Four battery packs, 6.1 kg together, lie on a 3 mm plywood tray between two 3 mm bulkheads whose facing sides are 287.5 mm apart, and two of these beams under the tray carry them from one bulkhead to the other. Measured from the nose bulkhead's face, the packs' load is spread from 41 to 241 mm, and two straps 20 mm wide and 1.2 mm thick pass between beam and tray at 99.5 and 185.5 mm. The aircraft pulls 3.8 g, the fuselage shell leaves at least 22 mm under the tray, and 200 beams are needed a year.

At 3.8 g the packs weigh 227 N, so each beam takes 114 N and each of its ends 57 N. A strip of 3 mm plywood on edge is enough: 20 mm deep in the middle, it carries 5.1 N m at the worse strap notch, where 18 mm of depth remains, and sees 31 MPa. Towards the ends the moment fades, so the depth tapers to 11 mm.

If the ends only butted against the bulkheads, the load would hang on the tray's glue line and peel it. I give each end a tenon 3 mm long and 5 mm high that enters the bulkhead; 57 N over 15 mm² is 3.8 MPa in shear. Two tabs, 24 mm long, locate the beam in the tray. The strap notches are 26 mm long and 2 mm deep, so the straps run free under the tray. All of it is one laser-cut outline.

The part in FreeCAD (millimetres):

```python
"""Tray girder. Carries the packs from bulkhead to bulkhead, on a tenon in each; the straps pass through its notches.
X runs aft, with the nose bulkhead's face at X = -337.5; Y is up, with the tray's underside at Y = 105."""

import FreeCAD as App
import Part
from FreeCAD import Vector

PLY = 3  # aircraft plywood
NOSE_FRAME_Y = -339
FRONT_FRAME_Y = -48.5
PACK_FLOOR = 108
TAB = 24
GIRDER_H, GIRDER_END, GIRDER_TENON, GIRDER_TABS = 20, 11, 5, (-318, -196)
STRAP_Y = (-238, -152)
STRAP_W = 20


def flat(face, thickness):
    """A flat piece that lies about z = 0."""
    return face.translated(Vector(0, 0, -thickness / 2)).extrude(Vector(0, 0, thickness))


def rectangle(x, y, length, width):
    """A rectangular face centred on (x, y)."""
    return Part.makePlane(length, width, Vector(x - length / 2, y - width / 2, 0))


def slot(x, y, length, width):
    """A round-ended face centred on (x, y), with its overall length along X."""
    r = width / 2
    c = length / 2 - r
    a, b = Vector(x - c, y - r, 0), Vector(x + c, y - r, 0)
    d, e = Vector(x + c, y + r, 0), Vector(x - c, y + r, 0)
    return Part.Face(Part.Wire([
        Part.LineSegment(a, b).toShape(),
        Part.Arc(b, Vector(x + c + r, y, 0), d).toShape(),
        Part.LineSegment(d, e).toShape(),
        Part.Arc(e, Vector(x - c - r, y, 0), a).toShape(),
    ]))


front, rear, top = NOSE_FRAME_Y + PLY / 2, FRONT_FRAME_Y - PLY / 2, PACK_FLOOR - PLY
outline = [(front, top), (front, top - GIRDER_END), (front + 40, top - GIRDER_H), (rear - 25, top - GIRDER_H), (rear, top - GIRDER_END), (rear, top), (front, top)]
plate = flat(Part.Face(Part.makePolygon([Vector(x, y, 0) for x, y in outline])), PLY)

tenons = [flat(rectangle(y, top - GIRDER_TENON / 2, PLY, GIRDER_TENON), PLY) for y in (NOSE_FRAME_Y, FRONT_FRAME_Y)]
tabs = [flat(rectangle(y, top + PLY / 2, TAB, PLY), PLY) for y in GIRDER_TABS]
plate = plate.multiFuse(tenons + tabs).removeSplitter()

for y in STRAP_Y:
    plate = plate.cut(flat(slot(y, top, STRAP_W + 6, 4), PLY))

result = plate.removeSplitter()
Part.show(result)
```
